- Carries one track wheel between two bearings and brings in its torque from a gear outside them.
- Datum: the wheel's middle; plus toward the gear.
- Wheel hub: from −61.5 to +61.5, with a hexagonal bore 22.05 mm across flats, bonded.
- Beyond the hub on each side: a 2 mm shim, then a ball bearing of 20 mm bore, out to 75.5 mm from the middle.
- Gear: hexagonal bore of 17 mm across flats, with 1 mm radii in its corners, from +75.5 to +91. Its hub must clamp the bearing's ring, and a 25 mm washer with an M5 screw holds it.
- Peak torque 70 N·m; gear force 2,600 N at +87.
- Runs at about 21 rpm, both ways. 4,000 a year.

Hexagon bar of 22 mm is already the shape that the hub needs, so the middle stays as drawn and no keyway is cut. C45 is strong enough unhardened. The weakest place is the start of the small hexagon at +75. Taken as a 17 mm round, it sees 73 MPa in torsion, and 2,600 N on a 12 mm lever adds 65 MPa in bending: about 141 MPa together.

Both ends are turned, and the journals ground to 20.01 mm for a press fit in the bearings. The gear's seat is milled to 16.95 mm across flats, with its corners turned to 19 mm: left sharp they would measure 19.6 mm, which passes the bearing but not the gear's bore, whose radii leave 19.3 mm across corners.

Two lengths are kept short on purpose. The journal's shoulder ends at 75, 0.5 mm inside the bearing's face, so the gear's hub presses on the ring. The axle ends at 90.8, 0.2 mm inside the gear, so the washer clamps the gear and not the axle.

CAD program (CadQuery, mm):

```python
"""Axle. Hexagon bar: the drum sits on its flats, the gear on a smaller hexagon"""

import math
import cadquery as cq

TRACK_X = 140
DRUM_L = 147
RECESS_H = 12
AXLE_HEX, GEAR_HEX = 22, 17
BEARING_BORE = 20
BEARING_W = 12
SHIM_T = 2
HUB_L = DRUM_L - 2 * RECESS_H
SPINE_X, PLATE_T = 57.5, 5
OUTER_X = 2 * TRACK_X - SPINE_X - PLATE_T
PLATE_X = OUTER_X + PLATE_T
GEAR_W = 8
GEAR_X = PLATE_X + 0.5
TAP_DRILL = {3: 2.5, 4: 3.3, 5: 4.2, 6: 5, 8: 6.8}
EDGE = 0.5  # chamfers and lead-ins
END_THREAD = 12


def turned(outline):
    """A solid of revolution about Z from (radius, height) corners."""
    return cq.Workplane("XZ").polyline(outline).close().revolve(360, (0, 0, 0), (0, 1, 0))


def tapped(size, depth):
    """A blind tapped hole down from z = 0, drilled 4 deeper than its thread."""
    core = TAP_DRILL[size] / 2
    return turned([(0, 0), (size / 2, 0), (size / 2, -depth), (core, -depth), (core, -depth - 4), (0, -depth - 4 - 0.6 * core)])


JOURNAL_D = BEARING_BORE + 0.01  # k5
AXLE_START, AXLE_SHOULDER = -HUB_L / 2 - SHIM_T - BEARING_W - 1, HUB_L / 2 + SHIM_T + BEARING_W - EDGE
AXLE_END, GEAR_SEAT_D, GEAR_FLATS, AXLE_LEAD, HEX_LEAD = GEAR_X + GEAR_W - 0.2 - TRACK_X, 19, GEAR_HEX - 0.05, 0.8, 1.5

r, seat, flats, hub, hole = JOURNAL_D / 2, GEAR_SEAT_D / 2, (AXLE_HEX + 1) / 2, HUB_L / 2, tapped(5, END_THREAD)
outline = turned([(0, AXLE_START), (r - AXLE_LEAD, AXLE_START), (r, AXLE_START + AXLE_LEAD), (r, -hub), (flats, -hub), (flats + HEX_LEAD, HEX_LEAD - hub), (flats + HEX_LEAD, hub - HEX_LEAD),
                  (flats, hub), (r, hub), (r, AXLE_SHOULDER - EDGE), (seat, AXLE_SHOULDER), (seat, AXLE_END - EDGE), (seat - EDGE, AXLE_END), (0, AXLE_END)])
across_corners = 1 / math.cos(math.pi / 6)  # of a hexagon 1 across its flats
gear_flats = (
    cq.Workplane("XY")
    .workplane(offset=AXLE_SHOULDER)
    .circle(BEARING_BORE)
    .polygon(6, GEAR_FLATS * across_corners)
    .extrude(AXLE_END - AXLE_SHOULDER)
)
axle = (
    cq.Workplane("XY")
    .workplane(offset=AXLE_START)
    .polygon(6, AXLE_HEX * across_corners)
    .extrude(AXLE_END - AXLE_START)
    .intersect(outline)
    .cut(gear_flats)
    .cut(hole.translate((0, 0, AXLE_END)))
)

result = axle
```
